- Ties the two uprights of a router gantry together behind the moving carriage, and carries a drag chain. 800 a year.
- Datum: X screw axis; u forward, v up. The uprights' inner faces are 408 mm apart.
- M6 screws come through both uprights at u = -34, v = -50, 7 and 64.
- The chain is 34 mm wide, centred on u = -23, and lies at v = 74. Its fixed end takes M4 screws 17 and 30 mm from the left upright.
- A 3 mm sheathed lead crosses from upright to upright low down.
- Room: the carriage sweeps u > -24 up to v = 63, and its top plate u > -4 above that. Limit switches stand below v = -60. The uprights end at u = -44.
- Load: a stalled drive pushes the uprights apart with 2,120 N, shared with two guide shafts.

The beam has to be thin where the carriage passes and wide where the chain lies, so the section is an upside-down L. The web is 14 mm thick, from u = -41 to -27, and clears the carriage by 3 mm. At the top a 6 mm lip reaches forward over the carriage to u = -7, which gives the chain a 34 mm track.

One section over 408 mm calls for an extrusion in 6063, anodised. The three screw ports are extruded at 5 mm and tapped M6, 13.5 mm deep, at each end. Spread over 114 mm of height, they keep the uprights from racking. Between them the web is hollow with 2 mm walls, because the direct pull is small for this section.

The chain's M4 threads go through the full 6 mm of the lip. A 3.4 mm groove in the underside has a 2.4 mm mouth, and the lead's sheath snaps into it.

The part in CadQuery (millimetres):

```python
"""Beam, drawn on end: x is u, y is v, and z = 0 is the left upright's inner face. So DOWN is to the right, and REAR is up."""

import cadquery as cq

PITCH = {2: 0.4, 3: 0.5, 4: 0.7, 5: 0.8, 6: 1, 8: 1.25}  # ISO metric coarse
M6_DEEP = 13.5
LEAD_GROOVE_D = 3.4
LEAD_GROOVE_IN = 1.2
X_SPAN = 408
UP_TOP = 74
BEAM_FRONT, BEAM_BACK, BEAM_LOW, BEAM_WALL, BEAM_LIP, BEAM_LIP_T = -27, -41, -58, 2, -7, 6  # hollow inside
BEAM_PORTS = [((BEAM_FRONT + BEAM_BACK) / 2, v) for v in (-50, 7, 64)]
BEAM_BOSS, BEAM_GROOVE = 7, ((BEAM_FRONT + BEAM_BACK) / 2, BEAM_LOW + LEAD_GROOVE_IN)
LINK_END_HOLES = (20, 33)
X_CHAIN_U = -23
X_CHAIN_START = -154
BEAM_CHAIN_HOLES = [h - X_CHAIN_START - X_SPAN / 2 for h in LINK_END_HOLES]


def beam_profile():
    profile = (
        cq.Workplane("XY")
        .polyline([(BEAM_BACK, BEAM_LOW), (BEAM_FRONT, BEAM_LOW), (BEAM_FRONT, UP_TOP - BEAM_LIP_T), (BEAM_LIP, UP_TOP - BEAM_LIP_T), (BEAM_LIP, UP_TOP), (BEAM_BACK, UP_TOP)])
        .close()
        .extrude(-X_SPAN)
        .edges("|Z")
        .fillet(1)
    )
    for (u, low), (_, high) in zip(BEAM_PORTS, BEAM_PORTS[1:]):
        hollow = (
            cq.Workplane("XY")
            .center(u, (low + high) / 2)
            .rect(BEAM_FRONT - BEAM_BACK - 2 * BEAM_WALL, high - low - 2 * BEAM_BOSS)
            .extrude(-X_SPAN)
            .edges("|Z")
            .fillet(3)
        )
        profile = profile.cut(hollow)
    ports = cq.Workplane("XY").pushPoints(BEAM_PORTS).circle((6 - PITCH[6]) / 2).extrude(-X_SPAN)
    groove = cq.Workplane("XY").pushPoints([BEAM_GROOVE]).circle(LEAD_GROOVE_D / 2).extrude(-X_SPAN)
    return profile.cut(ports).cut(groove)


BEAM_TOP_HOLES = [(X_CHAIN_U, z) for z in BEAM_CHAIN_HOLES]

left_threads = cq.Workplane("XY").pushPoints(BEAM_PORTS).circle(6 / 2).extrude(-M6_DEEP)
right_threads = cq.Workplane("XY", origin=(0, 0, -X_SPAN)).pushPoints(BEAM_PORTS).circle(6 / 2).extrude(M6_DEEP)
chain_holes = cq.Workplane("XZ", origin=(0, UP_TOP, 0)).pushPoints(BEAM_TOP_HOLES).circle(4 / 2).extrude(BEAM_LIP_T)

beam = beam_profile().cut(left_threads).cut(right_threads).cut(chain_holes)

result = beam
```
